A cable bundle 29 mm thick runs up the outside of a robot's lower arm. It needs a cover that protects it from knocks and holds it where it swings free at both ends.

Datum: the shoulder axis at z 0, the beam's centre line at x 0. The beam's outer face is flat to x ±60. It has M8 threads at x ±42, z 212 and 600, and spare M6 threads at x ±42, z 233 and 579; keep the spares usable.

Below, the bundle arrives in a hanging loop and must be guided from z 108 up. Above, it leaves in an arch after z 687. The loops swing with every move and can pull 100 N at the last tie. The cables must not bend over an edge. Grit and oily dust are usual. We build 800 arms a year.

A hat-shaped channel covers the cables and bolts flat to the beam. It is 3 mm S355, laser-cut and bent, 471 mm long. Inside it is 32 mm deep and 44 mm wide at the top, enough for the 29 mm bundle. The side flanges have 9 mm holes for the M8 screws and 6.6 mm holes over the spare threads.

The crown runs on past the channel as a tab at each end, where the loops are tied. The lower tab is the harder case: 100 N on its last tie acts 61 mm from the channel. The neck is 38 mm wide, so the stress is 6,100/57 = 107 MPa.

Pairs of 5 mm holes take cable ties: two pairs on each tab, two in the channel's crown. The lower tab ends in a lip bent 30° away from the beam, with one more pair, so the hanging loop leaves over a slope and not over a cut edge.

The upper tab ends in a lip too: a bend line at z 698 and 23 mm of sheet beyond it, bent 30° away from the beam. A flat tab would end in a cut edge at z 708, 21 mm past its last tie, and the arch would bend the cables over that edge when it swings away from the beam. The lip makes the blank 12 mm longer: 698 + 23 - 708 = 13 mm, less 1 mm for the bend.

The model, in FreeCAD:

```python
"""Cable cover."""

import FreeCAD as App
import Part
from FreeCAD import Vector
from math import atan2, cos, tan

CLEAR = {3: 3.4, 4: 4.5, 5: 5.5, 6: 6.6, 8: 9, 10: 11, 12: 13.5, 16: 18}

XY = App.Placement()
XZ = App.Placement(Vector(0, 0, 0), App.Rotation(Vector(1, 0, 0), 90))
YZ = App.Placement(Vector(0, 0, 0), App.Rotation(Vector(1, 1, 1), 120))


def on_right(x, y, z, tilt=0):
    """A place on a face that looks toward -y, the lower arm's side; its own x and y are x and z."""
    return App.Placement(Vector(x, y, z), App.Rotation(Vector(1, 0, 0), 90 + tilt))


ARM_OUTER = -238
COVER_SCREWS = [on_right(x, ARM_OUTER, z) for x in (-42, 42) for z in (212, 600)]
COVER_SPARES = [on_right(x, ARM_OUTER, z) for x in (-42, 42) for z in (233, 579)]
COVER_SHEET = 3
COVER_DEPTH = 32
TIE_SLOTS, TIE_PITCHES = (131, 154, 264, 559, 661, 687), (32, 32, 21, 21, 21, 21)


def outline(corners):
    """A face inside corners (u, v, radius) that run anticlockwise."""
    points, bends = [Vector(c[0], c[1], 0) for c in corners], []
    for k, point in enumerate(points):
        come = (point - points[k - 1]).normalize()
        go = (points[(k + 1) % len(points)] - point).normalize()
        turn = atan2(come.cross(go).z, come.dot(go))
        inward = (Vector(-come.y, come.x, 0) + Vector(-go.y, go.x, 0)).normalize()
        side = 1 if turn > 0 else -1
        radius = corners[k][2] if len(corners[k]) > 2 else 0
        leg = radius * tan(abs(turn) / 2)
        middle = point + inward * (side * radius * (1 / cos(turn / 2) - 1))
        bends.append((point - come * leg, middle, point + go * leg))
    edges = []
    for bend, after in zip(bends, bends[1:] + bends[:1]):
        if (bend[2] - bend[0]).Length > 1e-6:
            edges.append(Part.Arc(*bend).toShape())
        if (after[0] - bend[2]).Length > 1e-6:
            edges.append(Part.LineSegment(bend[2], after[0]).toShape())
    return Part.Face(Part.Wire(edges))


def prism(plane, corners, start, end):
    face = outline(corners)
    face.translate(Vector(0, 0, start))
    return face.extrude(Vector(0, 0, end - start)).transformed(plane.toMatrix())


def folded(plane, path, thickness, start, end):
    """A sheet that lies left of a path and is bent at each of its corners, on a radius of one thickness."""
    points, near, far = [Vector(p[0], p[1], 0) for p in path], [], []
    for k, point in enumerate(points):
        come = (point - points[k - 1] if k else points[1] - point).normalize()
        go = (points[k + 1] - point).normalize() if k + 1 < len(points) else come
        turn = atan2(come.cross(go).z, come.dot(go))
        inward = (Vector(-come.y, come.x, 0) + Vector(-go.y, go.x, 0)).normalize()
        other = point + inward * (thickness / cos(turn / 2))
        if abs(turn) < 1e-6:
            radii = (0, 0)
        elif turn > 0:
            radii = (2 * thickness, thickness)
        else:
            radii = (thickness, 2 * thickness)
        near.append((point.x, point.y, radii[0]))
        far.append((other.x, other.y, radii[1]))
    return prism(plane, near + far[::-1], start, end)


def pierce(shape, d, places, thickness):
    """Holes through a sheet that lies on places."""
    return shape.cut([Part.makeCylinder(d / 2, thickness).transformed(p.toMatrix()) for p in places])


top, knee, upper_knee = ARM_OUTER - COVER_DEPTH, 121, 698
flare = on_right(0, top, knee, -30)
upper_flare = on_right(0, top, upper_knee, 30)
flare_end = flare.multVec(Vector(0, -23, 0))
upper_flare_end = upper_flare.multVec(Vector(0, 12, 0))

cover = folded(XY, [(53, ARM_OUTER), (26.5, ARM_OUTER), (22, top), (-22, top), (-26.5, ARM_OUTER), (-53, ARM_OUTER)], COVER_SHEET, 169, 640)
# a tab at each end carries the ties of a loop, and its lip keeps the cables off the cut edge
cover = cover.multiFuse([
    prism(XZ, [(-19, 630), (19, 630), (19, 648, 2), (30, 658, 4), (30, 684), (-30, 684), (-30, 658, 4), (-19, 648, 2)], -top, COVER_SHEET - top),
    folded(YZ, [(top, 679), (top, upper_knee), (upper_flare_end.y, upper_flare_end.z)], COVER_SHEET, -30, 30),
    prism(upper_flare, [(-30, 8), (30, 8), (30, 23, 8), (-30, 23, 8)], 0, COVER_SHEET),
    prism(XZ, [(-33, 135), (33, 135), (33, 156, 4), (19, 164, 2), (19, 180), (-19, 180), (-19, 164, 2), (-33, 156, 4)], -top, COVER_SHEET - top),
    folded(YZ, [(flare_end.y, flare_end.z), (top, knee), (top, 140)], COVER_SHEET, -33, 33),
]).removeSplitter()
cover = pierce(cover, CLEAR[8], COVER_SCREWS, COVER_SHEET)
cover = pierce(cover, CLEAR[6], COVER_SPARES, COVER_SHEET)
cover = pierce(cover, 5, [on_right(side * pitch / 2, top, z) for side in (-1, 1) for z, pitch in zip(TIE_SLOTS, TIE_PITCHES)], COVER_SHEET)
cover = pierce(cover, 5, [flare * App.Placement(Vector(x, -15.5, 0), App.Rotation()) for x in (16, -16)], COVER_SHEET)

result = cover
Part.show(result)
```
